Cables and an air line rise through the middle of a robot's swing joint. A fixed tube must keep them apart from the turning gears and their grease.

Heights are from the top of the base's deck.

- The deck is 22 mm thick with a 50 mm bore; below it there is free room.
- A gear sleeve of 54 mm bore turns round the tube from 38 to 132 mm, at up to 920 rpm.
- A lip seal for a 50 mm shaft, fixed in the turret, runs on the tube from 135 to 143 mm.
- The leads leave into a chamber above the seal.
- A nylon liner for a 42 mm bore, 16 mm long, goes into each mouth.
- Grease must not pass down through the deck.
- Allow 100 N sideways at the top from twisting leads.
- 200 a year.

Bore and outside are nearly settled by the neighbours: 42 mm for the liners and 50 mm for the seal. That leaves a wall of 4 mm. At 100 N on a 150 mm lever it sees under 3 MPa, so stiffness is no worry. I turn it from thick-walled C45 tube, which also gives the seal a steel track.

The tube is 178 mm long and goes in from below. Its upper part is 49.9 mm across, so it slides through the deck's bore and keeps about 2 mm from the turning sleeve. Only the 22 mm inside the deck measure 50.07 mm. That press fit holds the tube and shuts the way for grease.

A collar, 56 mm across and 6 mm thick, stops against the deck's underside and sets the height. The top stands 150 mm above the deck, 7 mm past the seal. The mouths are chamfered 1 mm for the liners.

CAD program (CadQuery, mm):

```python
"""Cable tube. Z counts up from the floor under the robot; the top of the deck is at Z = 122."""

import cadquery as cq

J1_FACE = 122
DECK_T = 22
TUBE_D, TUBE_BORE, TUBE_TOP = 50, 42, 272

LEAD = 1
FLANGE_R = 56 / 2
FIT_R = (TUBE_D + 0.07) / 2
FREE_R = (TUBE_D - 0.1) / 2
BORE_R = TUBE_BORE / 2
SHOULDER = J1_FACE - DECK_T
BOTTOM = SHOULDER - 6

# Points (r, z), upward along the outside
TUBE_OUT = [
    (FLANGE_R - LEAD, BOTTOM),
    (FLANGE_R, BOTTOM + LEAD),
    (FLANGE_R, SHOULDER - LEAD),
    (FLANGE_R - LEAD, SHOULDER),
    (FIT_R, SHOULDER),
    (FIT_R, J1_FACE),
    (FREE_R, J1_FACE + 1),  # from a fit to a free diameter
    (FREE_R, TUBE_TOP - LEAD),
    (FREE_R - LEAD, TUBE_TOP),
]

# Points (r, z), downward along the bore
TUBE_IN = [
    (BORE_R + LEAD, TUBE_TOP),
    (BORE_R, TUBE_TOP - LEAD),
    (BORE_R, BOTTOM + LEAD),
    (BORE_R + LEAD, BOTTOM),
]

result = (
    cq.Workplane("XZ")
    .polyline(TUBE_OUT + TUBE_IN)
    .close()
    .revolve(360, (0, 0, 0), (0, 1, 0))
)
```
